This is the left rear leg of a furry toy spider that rolls on wheels. The leg only swings, but must look as if it walks.

Datum: the mouth of its root lever's socket, x outward along the socket, y rearward, z up. The socket is 5.75 mm across, with flats 4.35 apart facing front and rear, and 8.2 deep. Its underside has a window 2.0 long and 3.1 wide, centred at x = -4.7.

The lever swings up to 8 degrees each way about an upright axis at x = -12.5, 4.4 times a second. The body's opening reaches from z = -6 to 10.5 and is 19.6 wide. The next leg runs 15 to 22 ahead of the x axis; the abdomen's side passes (13, 15) and (39, 35).

The floor is at z = -18 and must not be touched; the lever's play drops the tip about 3 mm. Stay within 155 mm in plan and below z = 80. Children lift the toy by this leg: 4 N. It also gets dropped from 1 m. Yearly need: 100,000.

A leg that is dropped on and pulled at should bend, so it is moulded solid in TPU and then flocked. It leaves the socket level, rises steeply to a knee about 65 mm up, runs outward and back, and drops to a blunt tip at z = -5. That is 13 mm above the floor, which leaves 10 mm after the lever's play for the leg's own sag, still to be tested.

It is 9 mm thick at the root, 10.4 at the hip and 6.8 at the tip, so the swinging end is light. Bends have radii of 11 to 19 mm.

The peg is 5.8 mm across with flats 4.4 apart, 0.05 tight, and the flats keep the leg upright. A 0.4 mm barb below snaps into the window. A slot through the peg above it lets the barb give way on entry. At 4 N it bears 4 / (0.4 x 2.5) = 4 MPa; the pull is to be tested.

CAD program (build123d, mm):

```python
"""Left rear leg."""

import math
from build123d import *

ROOT_Z = 18
LEG_ROOTS = [(27, -35, -30), (31, -17, -7), (31, 0.5, 6), (28, 17, 22)]
LEG_BENDS = [[(46, -47, 31), (52, -62, 84), (67, -141, 65), (61, -146, 15)],
             [(55, -23, 31), (66, -25, 82), (130, -33, 65), (145, -27, 13)],
             [(53, 3, 30), (64, 15, 81), (131, 40, 65), (141, 42, 12)],
             [(46, 29, 33), (54, 45, 84), (114, 115, 72), (115, 122, 13)]]
LEG_D = (9.0, 9.2, 10.4, 10.0, 8.8, 6.8)  # at root, shoulder, hip, knee, ankle and tip
LEG_BEND_R, LEG_STUB, TIP_R = (11, 14, 13, 19), 4.5, 2.4  # radii at shoulder, hip, knee and ankle
PEG_D, PEG_FLATS, PEG_L = 5.8, 4.4, 8.0
BARB_AT, BARB_L, BARB_H, BARB_ARC = 3.8, 1.8, 0.4, 50
PEG_EYE, PEG_EYE_Z = (5.0, 1.0), -0.9  # the room that the barb gives way into
NEAR, FAR = 12.5, 23.5  # from a lever's mouth to its two stations: one is the pivot, the other the slot


def flatted(d, flats, plane):
    """A circle with two flats square to its x axis."""
    with BuildSketch(plane) as face:
        Circle(d / 2)
        Rectangle(flats, d + 1, mode=Mode.INTERSECT)
    return face.sketch


def root_place(k, side=1, swing=0.0):
    """The mouth of lever k, its x axis along the leg, swung about its post."""
    x, y, heading = LEG_ROOTS[k]
    reach = NEAR if k % 2 else FAR
    return Pos(side * x, y, ROOT_Z) * Rot(0, 0, 90 + side * (heading - 90)) * Pos(-reach, 0, 0) * Rot(0, 0, side * swing) * Pos(reach, 0, 0)


def limb(points, sizes, bend):
    """A round, tapering limb through points, sizes across at each, with rounded bends and a blunt tip."""
    with BuildLine() as line:
        FilletPolyline(points, radius=bend)
    across, lengths = Vector(0.15, 1, 0.1), []
    for k, edge in enumerate(line.edges().sort_by(line.wire())):
        way = edge % 0
        start = Plane(edge @ 0, x_dir=across - way * way.dot(across), z_dir=way)
        r0, r1 = sizes[(k + 1) // 2] / 2, sizes[k // 2 + 1] / 2
        if k % 2:
            lengths.append(Solid.revolve(Face(Wire.make_circle(r0, start)), math.degrees(edge.length / edge.radius),
                                         Axis(edge.arc_center, way.cross(edge % 1))))
        else:
            lengths.append(Solid.make_cone(r0, r1, edge.length, start))
    tip = lengths[-1].faces().filter_by(GeomType.PLANE).sort_by_distance(points[-1])[0]
    return lengths[0].fuse(*lengths[1:-1], lengths[-1].fillet(TIP_R, tip.edges()))


def leg_path(k, side):
    """The centre line of a leg, in the frame of its lever."""
    bends = [(root_place(k).inverse() * Pos(point)).position for point in LEG_BENDS[k]]
    return [(0, 0, 0), (LEG_STUB, 0, 0), *((p.X, side * p.Y, p.Z) for p in bends)]


k = 3
side = 1

body, r = limb(leg_path(k, 1), LEG_D, LEG_BEND_R), PEG_D / 2
with BuildPart() as part:
    extrude(flatted(PEG_D, PEG_FLATS, Plane.YZ), -PEG_L)
    chamfer(faces().sort_by(Axis.X)[0].edges(), 0.4)
    with BuildSketch(Plane.XZ.rotated((-BARB_ARC / 2, 0, 0))):  # a barb, which catches in the lever's window
        with Locations((-BARB_AT, -r)):
            Polygon((0, 0.3), (-BARB_L, 0.3), (-BARB_L, 0.05), (-0.4, -BARB_H), (0, -BARB_H), align=None)
    revolve(axis=Axis.X, revolution_arc=BARB_ARC)
    with BuildSketch(Plane.XZ):  # an eye, which leaves the barb on a springy bridge
        with Locations((-BARB_AT - BARB_L / 2, PEG_EYE_Z)):
            SlotOverall(*PEG_EYE)
    extrude(amount=PEG_FLATS, both=True, mode=Mode.SUBTRACT)
    add(body)
    if side < 0:
        mirror(about=Plane.XZ, mode=Mode.REPLACE)

result = part.part
```
